An airless wheel has a tyre body that slides onto a metal drum from outside. This part holds it there, and also carries the wheel's thin cover. Radii and angles are from the wheel's axis.

- The drum's edge lies at radius 197.7 to 200 mm, level with the tyre's outer face.
- The tyre's foot is to be held from radius 200 to 222.
- Twelve ties with M6 threads end at that face, on radius 211, in pairs 5° either side of 0°, 60°, 120° and so on.
- A cover of 400 mm diameter and a trim ring, 2.4 mm thick together, are held by 24 M4 x 8 screws on radius 152.5, every 15° from 7.5°.
- With the cover off, the middle must stay open to 250 mm diameter for the wheel nuts.
- Gravel, dust and rain; eight a year.

The tyre's foot and the drum's edge ask for a closed ring, here from radius 190 to 222. The cover's screws sit much further in, at 152.5. A solid plate down to them would be simple, but 24 separate tabs, 16 mm wide, do the same job and save about 0.4 kg a wheel. They end at radius 144.5, which leaves 289 mm open for the wheel nuts.

The thickness of 4.76 mm gives an M4 thread nearly seven turns, so the cover screws go straight into the tabs and no loose nuts lie behind them. The M4 x 8 screws use the whole thread.

Everything lies in one plane, so a laser cuts ring, tabs and holes from 6061 plate, and only the 24 threads are left to tap. The twelve 6.6 mm holes let the tie screws find their threads.

CAD program (FreeCAD, mm):

```python
"""Clamp ring."""

import math
import FreeCAD as App
import Part
from FreeCAD import Vector

SIDES = (1, -1)


def sin(degrees):
    return math.sin(math.radians(degrees))


def cos(degrees):
    return math.cos(math.radians(degrees))


def polar(radius, degrees):
    return radius * cos(degrees), radius * sin(degrees)


def circle_of(radius, count, first=0):
    return [polar(radius, first + 360 * k / count) for k in range(count)]


PLATE = 4.76
CLEAR = {3: 3.4, 4: 4.5, 5: 5.5, 6: 6.6, 8: 9, 10: 11, 12: 13}  # clearance holes by thread
BLADES = 36
SEGMENTS = 12
RING_R = 222
RIM_BOLT_R = 211
CLAMP_INNER_R, CLAMP_TAB_W = 190, 16
TRIM_R = 152.5
TRIM_SCREWS = 24


def discs(d, places):
    return [Part.makeCylinder(d / 2, PLATE, Vector(*place, 0)) for place in places]


RIM_BOLTS = [p for s in SIDES for p in circle_of(RIM_BOLT_R, SEGMENTS // 2, s * 180 / BLADES)]  # in pairs, 5 degrees either side of every 60
TRIM_HOLES = circle_of(TRIM_R, TRIM_SCREWS, 180 / TRIM_SCREWS)


def clamp_opening():
    """The opening inside the ring, running round the tabs."""
    half = CLAMP_TAB_W / 2
    root = math.sqrt(CLAMP_INNER_R**2 - half**2)  # where a tab's sides meet the ring
    pitch = 360 / TRIM_SCREWS
    edges = []
    for k in range(TRIM_SCREWS):
        angle = (k + 0.5) * pitch
        turn = App.Rotation(Vector(0, 0, 1), angle)
        following = App.Rotation(Vector(0, 0, 1), angle + pitch)
        a = turn.multVec(Vector(root, -half, 0))
        b = turn.multVec(Vector(TRIM_R, -half, 0))
        tip = turn.multVec(Vector(TRIM_R - half, 0, 0))
        c = turn.multVec(Vector(TRIM_R, half, 0))
        d = turn.multVec(Vector(root, half, 0))
        middle = Vector(*polar(CLAMP_INNER_R, angle + pitch / 2), 0)
        end = following.multVec(Vector(root, -half, 0))
        edges += [
            Part.LineSegment(a, b).toShape(),
            Part.Arc(b, tip, c).toShape(),
            Part.LineSegment(c, d).toShape(),
            Part.Arc(d, middle, end).toShape(),
        ]
    return Part.Face(Part.Wire(edges)).extrude(Vector(0, 0, PLATE))


clamp = Part.makeCylinder(RING_R, PLATE)
clamp = clamp.cut(clamp_opening())  # leaves the tabs under the hub cover
clamp = clamp.cut(discs(CLEAR[6], RIM_BOLTS) + discs(4, TRIM_HOLES))

result = clamp
Part.show(result)
```
